At each end of a small magnet rotor, a ring must close and centre the thin sleeve round the magnets, and give metal to drill away when the 0.24 kg rotor is balanced to G2.5 at 6000 rpm. It is held on a 16.03 mm shaft against the end of the laminated core; the sleeve is 30 mm outside and 29.6 inside, stands 1.05 mm past the core at each end on average, and is bonded on. The stator's bore is 30.9 mm, and 40,000 rings are needed a year.

The ring lies close to the magnets' ends, so it must not be magnetic, or it would short their flux. Brass C360 meets that, is heavy enough to balance with, and turns and drills cleanly.

The bore is 16.0 mm, a 0.03 mm press on the shaft. A 29.5 mm spigot, 1.2 mm long, enters the sleeve with 0.05 mm all round for glue. Behind it a 30 mm lip, 0.8 mm thick, covers the sleeve's edge and stays flush with its outside, so the gap to the stator remains 0.45 mm. Two spigots give the sleeve 0.3 mm of end play in all, so it never holds a ring off the core.

The whole ring is 2 mm thick. G2.5 allows 240 g x 2.5 / 628 = 0.96 g mm, or 0.48 at each ring. A 3 mm hole, 1 mm deep at radius 12, removes 0.7 g mm, and its depth is varied to come within that. Face, spigot and bore are turned in one chucking to run true.

The part in FreeCAD (millimetres):

```python
"""Balancing ring. Closes the sleeve and centres it; z = 0 lies on the core. The balancing machine drills its outer face, differently on each rotor"""

import FreeCAD as App
import Part
from FreeCAD import Vector

LEAD = 0.3  # lead-in chamfers
ROTOR_D = 30
SLEEVE_T = 0.2
GLUE_LINE = 0.05
CORE_BORE = 16
BALANCE_T, BALANCE_SPIGOT = 2, 1.2


def half_section(*points):
    """A face through (radius, z) points, to revolve about z."""
    corners = [Vector(r, 0, z) for r, z in points]
    return Part.Face(Part.makePolygon(corners + corners[:1]))


bore, spigot, lip = CORE_BORE / 2, ROTOR_D / 2 - SLEEVE_T - GLUE_LINE, ROTOR_D / 2
ring = half_section((bore + LEAD, 0), (spigot - LEAD, 0), (spigot, LEAD), (spigot, BALANCE_SPIGOT), (lip, BALANCE_SPIGOT), (lip, BALANCE_T),
                    (bore + LEAD, BALANCE_T), (bore, BALANCE_T - LEAD), (bore, LEAD)).revolve(Vector(0, 0, 0), Vector(0, 0, 1), 360)

result = ring
Part.show(result)
```
